All electrics of a 48 V carrier should be wired on the bench and lowered into the hull as one unit. Datum: middle of the four M8 threaded bosses at (±190, ±225) mm, 12.7 mm above the floor. They are welded, so expect 1 mm of scatter. Free space: x -230 to 250, y ±430.

Units, by centre and M5 screw offsets:

- controllers (-90, ±150): ±93, ±35
- contactor (60, -50): x ±36
- resistor (60, -115): x ±33
- terminal block (65, 12): x ±36
- diode (165, 40): y ±40
- main fuse (125, -175), negative bus (125, 185): x ±58
- converter (70, 100): y ±42
- fuse block (165, -85): y ±36
- receiver (-15, 35): y ±30
- control board (-115, 0), on M3 stand-offs: ±40, ±30

Units must come off from above. Damp air, vibration; 120 a year.

A single flat sheet, 410 x 480 mm with R8 corners, covers all the units and fits the space. Nothing here needs a fold: the units weigh only a few kilograms, and 3 mm S235 on four bosses carries them.

To take a unit off from above, its thread must stay in the plate. Each of the 26 unit screws therefore gets a 6.4 mm hole for a self-clinching M5 nut pressed in from below. The 12.7 mm under the plate clears nuts and screw ends. Four 4.2 mm holes take pressed-in stand-offs for the control board.

The corner holes are 11 mm for M8 screws. That allows 1.5 mm in any direction, more than the bosses' scatter.

The laser cuts the outline, and the holes for nuts and stand-offs are drilled, since a clinched fit needs a true bore. Zinc plating protects the sheet in damp air and is thin enough not to spoil those fits.

CAD program (CadQuery, mm):

```python
"""Electrics plate, its underside at z = 0. The brief's datum, the middle of the four bosses, lies at x = ELECTRICS_X, y = 0."""

import cadquery as cq

SHEET_T = 3.04
CLEAR = {3: 3.4, 4: 4.5, 5: 5.5, 6: 6.6, 8: 9, 10: 11, 12: 13.5, 16: 17, 20: 22}  # clearance holes
CLINCH = {5: (6.4, 8.7, 2), 6: (8.75, 11.05, 4.08)}  # self-clinching nuts: hole, body, its height
SIDES = (-1, 1)  # both signs of an offset, in x or y
ELECTRICS = (410, 480)
ELECTRICS_X = -145
ELECTRICS_SCREWS = [(ELECTRICS_X + a * 190, b * 225) for a in SIDES for b in SIDES]
CONTROLLER_AT, CONTROLLER_EARS = [(-235, s * 150) for s in SIDES], [(a * 93, b * 35) for a in SIDES for b in SIDES]
CONTACTOR_AT, CONTACTOR_EARS = (-85, -50), [(-36, 0), (36, 0)]
RESISTOR_AT, RESISTOR_EARS = (-85, -115), [(-33, 0), (33, 0)]
TERMINAL_AT, TERMINAL_EARS = (-80, 12), [(-36, 0), (36, 0)]
DIODE_AT, DIODE_EARS = (20, 40), [(0, -40), (0, 40)]
FUSE_AT, FUSE_EARS = (-20, -175), [(-58, 0), (58, 0)]
NEGATIVE_AT, NEGATIVE_EARS = (-20, 185), [(-58, 0), (58, 0)]
CONVERTER_AT, CONVERTER_EARS = (-75, 100), [(0, -42), (0, 42)]
FUSE_BLOCK_AT, FUSE_BLOCK_EARS = (20, -85), [(0, -36), (0, 36)]
RECEIVER_AT, RECEIVER_EARS = (-160, 35), [(0, -30), (0, 30)]
UNITS = [*((at, CONTROLLER_EARS) for at in CONTROLLER_AT), (CONTACTOR_AT, CONTACTOR_EARS), (RESISTOR_AT, RESISTOR_EARS), (TERMINAL_AT, TERMINAL_EARS), (DIODE_AT, DIODE_EARS), (FUSE_AT, FUSE_EARS),
         (NEGATIVE_AT, NEGATIVE_EARS), (CONVERTER_AT, CONVERTER_EARS), (FUSE_BLOCK_AT, FUSE_BLOCK_EARS), (RECEIVER_AT, RECEIVER_EARS)]
UNIT_SCREWS = [(x + a, y + b) for (x, y), ears in UNITS for a, b in ears]
BOARD_AT = (-260, 0)
STANDOFF_D = 4.2
BOARD_HOLES = [(BOARD_AT[0] + a * 40, BOARD_AT[1] + b * 30) for a in SIDES for b in SIDES]

result = (
    cq.Workplane("XY")
    .box(*ELECTRICS, SHEET_T, centered=(True, True, False))
    .translate((ELECTRICS_X, 0, 0))
    .edges("|Z")
    .fillet(8)
    .faces(">Z")
    .workplane(origin=(0, 0, 0))
    .pushPoints(ELECTRICS_SCREWS)
    .hole(CLEAR[10])
    .pushPoints(UNIT_SCREWS)
    .hole(CLINCH[5][0])
    .pushPoints(BOARD_HOLES)
    .hole(STANDOFF_D)
)
```
